This is the head of an ant-shaped classroom robot, 50 a year, and it carries two jaws, a distance sensor and two 3 mm wire antennae. From the tilt axis at mid-width (x forward, z up, mm), it is screwed to a bracket at z 24 with M3 screws at x −6.5 and 1.5, y ±6, over neck arms 68 wide outside that reach x 15.5; the jaws are 5 thick, their top faces slope down 21° from (76.5, 10.3), and their pivots are 27 apart, one on an M4 bolt and one on a micro servo (case 22.5 x 11.8, screws 28 apart) below. The jaws swing 34° and lift 30 g at x 175, the sensor's board is 45 x 20 with two 16 mm cans 26 apart looking forward, and the jaws' screws must be reachable from above once the sensor is out.

One hollow PLA print with 2.5 mm walls holds everything in line. It is printed on its right cheek, and the supports come out through the open underside.

The neck sets the width: 75 mm inside leaves 3.5 mm beside each arm, so the head is 80 mm wide. A 5 mm tab with two ribs takes the four screws.

Inside, a sloping shelf carries the jaws. It has a seat for the micro servo and, for the idle jaw, a bore with a nut trap under a raised seat 21 mm across, which keeps that jaw level with the other. Slots 7 mm high in the cheeks clear the 5 mm jaws.

The sensor's cans look out through 16.6 mm holes. Two thin hooks hold the board by its ends, so it can be unclipped. A driver then reaches both jaw screws through the eyes, by 8.4 mm ways.

The antennae are glued into blind sockets.

The part in build123d (millimetres):

```python
"""Head."""

from build123d import *

ON_BASE = (Align.CENTER, Align.CENTER, Align.MIN)
HANGING = (Align.CENTER, Align.CENTER, Align.MAX)
LEFT, RIGHT = 1, -1
M3_CLEAR = 3.3
M4_TRAP = 7.3
SMALL_PILOT = 1.8
FIT = 0.3  # a side, round a bought part in a printed opening
LEAD_IN = 0.5
POINT_R = 0.6  # a nozzle prints no sharp point
MICRO_L = 22.5
MICRO_W = 11.8
MICRO_NOSE = 5.9
MICRO_MID = MICRO_NOSE - MICRO_L / 2
MICRO_FLANGE_Z = 15.9
MICRO_FLANGE_T = 2.5
MICRO_PITCH = 28
MICRO_BOSS = 26.5
TILT_TOP = 24
TILT_BOTTOM = -40
HEAD_HOLES = [(x, y) for x in (-6.5, 1.5) for y in (6, -6)]
HEAD_HALF, HEAD_WALL, HEAD_CREASE, HEAD_TAPER = 40, 2.5, 74.5, 53.5
HEAD_CROWN = [(113.2, 7.2), (94.5, 31.2), (74.5, 44.8), (58.5, 50.2), (40.5, 52.3), (23.5, 50.2), (13.5, 44.7), (8.5, 36.7), (7.2, 25.7),
              (8.5, 13.7), (13.5, 1.9), (21.5, -5.7), (33.5, -11), (53.5, -14.1), (74.5, -14.7), (92, -13.6), (105, -11.3)]
HEAD_NOSE, CREASE_DEPTH = (116.4, 1.3), 0.4
HEAD_WEDGE = (20.5, 48.5)  # the solid back of the skull slopes up between these
TAB_BACK, TAB_W, TAB_T, RIB_T, RIB_Y, RIB_H = -11.5, 32, 5, 2.5, 12.5, 11
EYE_PITCH, EYE_Z, EYE_D, EYE_TUBE_D = 26, 31.2, 16.6, 20
SENSOR_X = 73.5
SENSOR_BOARD = (45, 20, 1.6)
CRYSTAL, CRYSTAL_RISE = (11, 4.5, 3.5), 7
EYE_TUBE_X = SENSOR_X + SENSOR_BOARD[2]
HOOK_T, HOOK_W, HOOK_CATCH, HOOK_RAMP, HOOK_PLAY = 1.6, 5, 0.7, 2.5, 0.1
FEELER_ROOT, FEELER_SPLAY, FEELER_RISE = (65.5, 22.5, 47.8), 17, 77
FEELER_D = 3
FEELER_DEPTH = 4.8
JAW_ORIGIN, JAW_DROOP, JAW_T = (76.5, 0, 10.3), 21, 5
JAW_MODULE = 1.5
JAW_TEETH = 18
JAW_Y = JAW_MODULE * JAW_TEETH / 2
SLOT_FROM, SLOT_TO, SLOT_W = -8.5, 31.5, 7  # longer at the front, so that the tips meet before a jaw strikes the cheek
MICRO_Z = -JAW_T - 0.7 - MICRO_BOSS
SHELF_HALF, SHELF_TOP = 12, -JAW_T - 1
SHELF_BOTTOM = MICRO_Z + MICRO_FLANGE_Z + MICRO_FLANGE_T
JAW_NUT_SEAT = -10.6
DRIVER_HOLE = 8.4
JAW_SEAT_R = 10.5
JAW_BORE = 4.2


def lead_in(place, length, width):
    """The 45 degree mouth of an oblong opening that runs up the z of place."""
    with BuildPart() as mouth:
        with BuildSketch(Plane(place)):
            Rectangle(length + 2 * LEAD_IN, width + 2 * LEAD_IN)
        extrude(amount=LEAD_IN + 0.1, taper=45)
    return mouth.part


def corners(sketch, *spots):
    """The vertices of a sketch at these spots."""
    return [sketch.vertices().sort_by_distance(spot)[0] for spot in spots]


JAW_FRAME = Pos(JAW_ORIGIN) * Rot(0, JAW_DROOP, 0)
MICRO_FRAME = JAW_FRAME * Pos(0, -JAW_Y, MICRO_Z) * Rot(0, 0, 90)
MICRO_HOLES = [(MICRO_MID + i * MICRO_PITCH / 2, 0) for i in (1, -1)]


def feeler_frame(side):
    x, y, z = FEELER_ROOT
    return Pos(x, side * y, z) * Rot(0, 0, side * FEELER_SPLAY) * Rot(0, 90 - FEELER_RISE, 0)


def head_form(wall):
    """The head's skin, or the room inside it."""
    with BuildSketch() as side_view:
        with BuildLine():
            Spline(*HEAD_CROWN)
            Polyline(HEAD_CROWN[-1], HEAD_NOSE, HEAD_CROWN[0])
        make_face()
        if not wall:
            fillet(corners(side_view, HEAD_NOSE), 2 * POINT_R)
        else:
            offset(amount=-wall, kind=Kind.INTERSECTION)
            chin = HEAD_CROWN[-1]
            Polygon((0, TILT_TOP), (0, TILT_BOTTOM), (chin[0] - 4, TILT_BOTTOM), (chin[0] - 4, 0), (HEAD_CREASE, TILT_TOP), align=None)
            Polygon((0, TILT_TOP), (HEAD_WEDGE[0], TILT_TOP), (HEAD_WEDGE[1] + 10, TILT_TOP + 35), (0, TILT_TOP + 35), align=None, mode=Mode.SUBTRACT)
    with BuildPart() as form:
        extrude(Plane.XZ * side_view.sketch, HEAD_HALF + 1, both=True)
        with BuildSketch():
            with BuildLine():
                half = HEAD_HALF - wall
                EllipticalCenterArc((HEAD_CREASE, 0), HEAD_TAPER - wall, half, start_angle=-90, arc_size=180)
                Polyline((HEAD_CREASE, half), (-1, half), (-1, -half), (HEAD_CREASE, -half))
            make_face()
        extrude(amount=2 * HEAD_HALF, both=True, mode=Mode.INTERSECT)
    return form.part


skin, eyes = head_form(0), [(side * EYE_PITCH / 2, EYE_Z) for side in (LEFT, RIGHT)]
with BuildPart() as room:
    add(head_form(HEAD_WALL))
    # The shelf for the mandibles, the tubes behind the eyes and the sockets of the antennae stay standing
    with Locations(JAW_FRAME * Pos(0, 0, SHELF_TOP)):
        Box(2 * SHELF_HALF, 2 * HEAD_HALF, SHELF_TOP - SHELF_BOTTOM, align=HANGING, mode=Mode.SUBTRACT)
    with Locations(JAW_FRAME * Pos(0, JAW_Y, -JAW_T)):
        Cylinder(JAW_SEAT_R, -JAW_T - SHELF_TOP, align=HANGING, mode=Mode.SUBTRACT)
    with BuildSketch(Plane.YZ.offset(EYE_TUBE_X)):
        with Locations(*eyes):
            Circle(EYE_TUBE_D / 2)
        with Locations((0, EYE_Z)):
            Rectangle(EYE_PITCH + EYE_TUBE_D, EYE_TUBE_D, align=(Align.CENTER, Align.MIN))
    extrude(amount=HEAD_HALF, mode=Mode.SUBTRACT)
    edge, barb = SENSOR_BOARD[0] / 2 + FIT, SENSOR_X - HOOK_PLAY
    with BuildSketch(Plane.XY.offset(EYE_Z - SENSOR_BOARD[1] / 2)):
        Polygon((HEAD_CROWN[0][0], edge), (HEAD_CROWN[0][0], edge + HOOK_T), (barb - HOOK_RAMP, edge + HOOK_T), (barb - HOOK_RAMP, edge + FIT),
                (barb, edge - FIT - HOOK_CATCH), (barb, edge), align=None)
        mirror(about=Plane.XZ)
    extrude(amount=HOOK_W, dir=(0, 0, 1), mode=Mode.SUBTRACT)
    with Locations(feeler_frame(LEFT), feeler_frame(RIGHT)):
        Cylinder(FEELER_D + 0.5, 2 * FEELER_DEPTH + 1.6, mode=Mode.SUBTRACT)
with BuildPart() as head:
    add(skin)
    add(room.part, mode=Mode.SUBTRACT)
    with Locations((TAB_BACK, 0, TILT_TOP)):
        Box(HEAD_WEDGE[0] - TAB_BACK, TAB_W, TAB_T, align=(Align.MIN, Align.CENTER, Align.MIN))
    for side in (LEFT, RIGHT):
        with BuildSketch(Plane.XZ.offset(side * RIB_Y)):
            Polygon((-1, TILT_TOP + TAB_T), (12, TILT_TOP + TAB_T), (12, TILT_TOP + TAB_T + RIB_H), align=None)
        extrude(amount=RIB_T / 2, both=True)
    with BuildSketch(Plane.XY.offset(TILT_TOP)):
        with Locations(*HEAD_HOLES):
            Circle(M3_CLEAR / 2)
    extrude(amount=TAB_T, mode=Mode.SUBTRACT)
    with BuildSketch(Plane.YZ.offset(EYE_TUBE_X)):
        with Locations(*eyes):
            Circle(EYE_D / 2)
    extrude(amount=HEAD_HALF, mode=Mode.SUBTRACT)
    fillet(head.edges(Select.LAST).filter_by(GeomType.BSPLINE), POINT_R / 2)
    with Locations(*[Pos(EYE_TUBE_X, y, z) * Rot(0, 90, 0) for y, z in eyes]):
        Cone(EYE_D / 2 + LEAD_IN, EYE_D / 2 - LEAD_IN, 2 * LEAD_IN, align=ON_BASE, mode=Mode.SUBTRACT)
    # Room for the sensor's crystal
    with BuildSketch(Plane.YZ.offset(EYE_TUBE_X)):
        with Locations((0, EYE_Z + CRYSTAL_RISE)):
            Rectangle(EYE_D, CRYSTAL[1] + 2 * FIT)
    extrude(amount=CRYSTAL[2] + FIT, mode=Mode.SUBTRACT)
    with Locations(*[feeler_frame(side) * Pos(0, 0, -FEELER_DEPTH) for side in (LEFT, RIGHT)]):
        Cylinder(FEELER_D / 2 + 0.1, 2 * FEELER_DEPTH, align=ON_BASE, mode=Mode.SUBTRACT)
    # A crease runs down each cheek, and another across the lip
    with BuildSketch():
        with Locations((HEAD_CREASE, HEAD_HALF), (HEAD_CREASE, -HEAD_HALF)):
            RegularPolygon(CREASE_DEPTH, 4)
    extrude(amount=2 * HEAD_HALF, both=True, mode=Mode.SUBTRACT)
    with BuildSketch(Plane.XZ):
        with Locations(HEAD_CROWN[0]):
            RegularPolygon(CREASE_DEPTH, 4, rotation=30)
    extrude(amount=HEAD_HALF, both=True, mode=Mode.SUBTRACT)
    # Slots for the mandibles
    for side in (LEFT, RIGHT):
        with BuildSketch(Plane(JAW_FRAME * Pos(0, side * HEAD_HALF, -JAW_T / 2) * Rot(90, 0, 0))):
            with Locations(((SLOT_FROM + SLOT_TO) / 2, 0)):
                SlotOverall(SLOT_TO - SLOT_FROM, SLOT_W)
        extrude(amount=JAW_Y, both=True, mode=Mode.SUBTRACT)
    # The idle mandible's pivot, and a driver's way to both pivots through the eyes
    with Locations(JAW_FRAME * Pos(0, JAW_Y, 0)):
        Cylinder(JAW_BORE / 2, -SHELF_BOTTOM, align=HANGING, mode=Mode.SUBTRACT)
    with BuildSketch(Plane(JAW_FRAME * Pos(0, JAW_Y, JAW_NUT_SEAT))):
        RegularPolygon(M4_TRAP / 2, 6, major_radius=False, rotation=30)
    extrude(amount=SHELF_BOTTOM - JAW_NUT_SEAT, mode=Mode.SUBTRACT)
    with Locations(*[JAW_FRAME * Pos(0, side * JAW_Y, 0) for side in (LEFT, RIGHT)]):
        Cylinder(DRIVER_HOLE / 2, EYE_Z - JAW_ORIGIN[2], align=ON_BASE, mode=Mode.SUBTRACT)
    # Seat of the micro servo
    with BuildSketch(Plane(MICRO_FRAME * Pos(0, 0, SHELF_BOTTOM - MICRO_Z))):
        with Locations((MICRO_MID, 0)):
            Rectangle(MICRO_L + 2 * FIT, MICRO_W + 2 * FIT)
        with Locations(*MICRO_HOLES):
            Circle(SMALL_PILOT / 2)
    extrude(amount=SHELF_TOP - SHELF_BOTTOM, mode=Mode.SUBTRACT)
    add(lead_in(MICRO_FRAME * Pos(MICRO_MID, 0, SHELF_BOTTOM - MICRO_Z), MICRO_L + 2 * FIT, MICRO_W + 2 * FIT), mode=Mode.SUBTRACT)

result = head.part
```
